One post carries two thrusters at the left front of an ROV and hides their leads.

Datum is the lower thruster's axis, at the rear end of its motor pod; it faces forward. The lifting thruster faces up, its axis 10 mm ahead and its pod's end 71 mm higher. Both pods are 37 mm outside and open in a 31 mm bore, 13 mm deep, with two 2.9 mm screws 4.5 mm from the end: fore and aft on the upper pod, left and right on the lower. Inside each pod the motor's shaft stops 9 mm short of the end and its 12 mm collar 9.9 mm short; the heads of two M3 screws, 10.5 mm off the axis and in line with the pod's own screws, stop 10 mm short; the lead comes out 10.5 mm off the axis, inboard on the upper pod and below the axis on the lower. Their leads leave aft, with plugs that need 15 x 20 mm. The lower thruster's duct is 100 mm outside and ends 21 mm ahead of the datum.

A rail's underside lies 14 mm above the axis and begins 34 mm aft. It has a 12.4 x 3 mm groove and M4 screws at 44 and 60 mm. A foam block in it begins at 69 mm and needs its end carried. Each thruster pushes with up to 20 N. Flooded; 50 a year.

Two hollow arms that meet at an angle, with ways for a plug inside, suit a powder print better than any cut part. PA12 is printed with the post on its side, so the layers run along both arms.

A 34 mm column leans forward from a 37 mm barrel. Walls are 3 mm, and each arm ends in a spigot of 30.6 mm that fits its pod. A wide well where the arms meet lets the upper lead turn, and both leave by a slot of 27 x 17 mm at the tail.

The barrel's top is cut flat to seat on the rail, with a 12 mm tongue in the groove to keep it straight. Its tail reaches about 5 mm under the foam. If the lifting thruster pulls down with 20 N, the post pivots where the foam begins, and the front screw sees about 20 x 79 / 25 = 63 N, which a melted-in M4 insert holds easily.

The model, in build123d:

```python
"""Left post. The origin is on the lower thruster's axis, 20 mm aft of its pod's end; y runs aft and z up."""

import functools
import math
from build123d import *

HULL_Z = 207                                    # height of the hull's axis and of the shells' seam
LIFT_Y, LIFT_Z = -220, 182                      # rim of a lift duct
LOWER_Y, LOWER_Z = -261, 60                     # rim of a lower duct
GAP = 0.2                                       # round printed pieces
LEAD_IN = 0.5
PILOT = {2.2: 1.8, 2.9: 2.3}                    # for thread-forming screws
INSERT_L = {3: 6, 4: 8}
PLUG_WAY = (15, 20)                             # the least passage for the plug that is moulded on each lead
POD_D = 37
POD_BORE = 31
POD_END = -51
SPIGOT_L, SPIGOT_SLOT, POD_SCREW_UP = 9.5, 27, 4.5      # its slot takes the shaft's end and the lead
WALL = 3
KEEL_Z = -89
CROSS_T = 5
CROSS_DROP = 39
CROSS_TOP = HULL_Z + KEEL_Z
RAIL_W = 34
RAIL_Y = (-176, 200)
RAIL_Z = CROSS_TOP - CROSS_DROP - CROSS_T       # the rail's underside
RAIL_POCKETS_Y = ((-141, -74), (-20, 143))
POST_D, POST_FOOT_Y, POST_TAIL, POST_BOLTS_Y = 34, -190, -136, (-166, -150)     # foot and bolts
POST_TONGUE, POST_WELL, POST_MOUTH = (12, 3), (22, -6), (27, 17, -4.5)      # tongue in the rail; ways for the plugs: diameter, y; width, height, z
UP = (Align.CENTER, Align.CENTER, Align.MIN)
DOWN = (Align.CENTER, Align.CENTER, Align.MAX)
SIDES = (-1, 1)


def at(point, way=(0, 0, 1)):
    """A place at point whose z is way."""
    return Location(Plane(origin=point, z_dir=way))


def polar(r, angle):
    return r * math.cos(math.radians(angle)), r * math.sin(math.radians(angle))


def radial(r, z, angles):
    """Places on a cylinder, looking outward."""
    return [at((*polar(r, a), z), (*polar(1, a), 0)) for a in angles]


def facing_forward(x, y, z):
    """A place whose z looks at the nose and whose y is up."""
    return Location(Plane(origin=(x, y, z), x_dir=(1, 0, 0), z_dir=(0, -1, 0)))


def contour(points):
    """The half section of a round piece from (r, z) corners; a third number is the radius of an arc that ends there, anticlockwise if positive."""
    with BuildSketch(Plane.XZ) as section:
        with BuildLine():
            for a, b in zip(points, points[1:] + points[:1]):
                RadiusArc(a[:2], b[:2], -b[2]) if len(b) > 2 else Line(a[:2], b[:2])
        make_face()
    return section.sketch


def holes(places, d, depth):
    with Locations(*places):
        Cylinder(d / 2, depth, align=DOWN, mode=Mode.SUBTRACT)


def block(xs, ys, zs, mode=Mode.ADD):
    with Locations((min(xs), min(ys), min(zs))):
        Box(*[abs(b - a) for a, b in (xs, ys, zs)], align=Align.MIN, mode=mode)


@functools.cache
def spigot():
    """What plugs into a pod's skirt: z = 0 at the pod's end, screws along x, lead along y."""
    with BuildPart() as plug:
        Cylinder(POD_BORE / 2 - GAP, SPIGOT_L, align=UP)
        chamfer(plug.edges().sort_by(Axis.Z)[-1], LEAD_IN)
        holes(radial(POD_BORE / 2, POD_SCREW_UP, (0, 180)), PILOT[2.9], 12)
    return plug.part


def plug_into(pod_ends):
    with Locations(*pod_ends):
        add(spigot())
    for end in pod_ends:
        with BuildSketch(Plane(end * Pos(0, 0, -WALL - 1))) as slot:
            SlotOverall(SPIGOT_SLOT, PLUG_WAY[0], rotation=90)
        extrude(slot.sketch, SPIGOT_L + WALL + 1, mode=Mode.SUBTRACT)


def make_right_post():
    """Leans forward from the lower thruster's axis, at its origin, to the lift thruster; both leads leave by its open tail."""
    top, lean, shelf = LIFT_Z + POD_END - LOWER_Z, LIFT_Y - POST_FOOT_Y, RAIL_Z - LOWER_Z
    front, tail = LOWER_Y - POD_END - POST_FOOT_Y, POST_TAIL - POST_FOOT_Y
    rail_front = RAIL_Y[0] - POST_FOOT_Y - 0.5

    def column(d, z0, z1):
        return [Pos(0, lean * z / top, z) * Face(Wire.make_circle(d / 2)) for z in (z0, z1)]

    with BuildPart() as post:
        loft(column(POST_D, 0, top))
        block((-POD_D, POD_D), (-2 * POD_D, front), (0, POD_D / 2 + 1), Mode.SUBTRACT)
        with Locations(facing_forward(0, tail, 0)):
            add(Solid.revolve(contour([(0, 0), (POD_D / 2 - 3, 0), (POD_D / 2, 3, 3), (POD_D / 2, tail - front), (0, tail - front)]).face(), 360, Axis.Z))
        loft(column(POST_D - 2 * WALL, POD_D / 2 + WALL + 1, top - WALL), mode=Mode.SUBTRACT)
        holes([facing_forward(0, front + WALL, 0)], POD_BORE, tail - front - 2 * WALL)
        holes([Pos(0, POST_WELL[1], POD_D / 2 + WALL + 1.5)], POST_WELL[0], POD_D / 2 + WALL + 1.5)       # the lift thruster's lead turns here
        block((4 - RAIL_W / 2, RAIL_W / 2 - 4), (rail_front, tail - 1), (shelf - INSERT_L[4] - 2, shelf))
        block((-POD_D, POD_D), (rail_front, tail), (shelf, POD_D), Mode.SUBTRACT)
        block([s * POST_TONGUE[0] / 2 for s in SIDES], (rail_front, RAIL_POCKETS_Y[0][0] - POST_FOOT_Y - 1), (shelf, shelf + POST_TONGUE[1]))
        chamfer(post.edges().filter_by(Axis.Z).filter_by(lambda edge: abs(edge.length - POST_TONGUE[1]) < 0.01).group_by(Axis.Y)[-1], 2 * LEAD_IN)
        holes([Pos(0, y - POST_FOOT_Y, shelf + POST_TONGUE[1]) for y in POST_BOLTS_Y], 5, INSERT_L[4] + 3)
        with BuildSketch(Plane(facing_forward(0, tail, POST_MOUTH[2]))):
            SlotOverall(*POST_MOUTH[:2])
        extrude(amount=2 * WALL, mode=Mode.SUBTRACT)
        plug_into([Pos(0, lean, top) * Rot(Z=90), facing_forward(0, front, 0)])
    return post.part


with BuildPart() as post:
    add(mirror(make_right_post(), Plane.YZ, mode=Mode.PRIVATE))

result = post.part
```
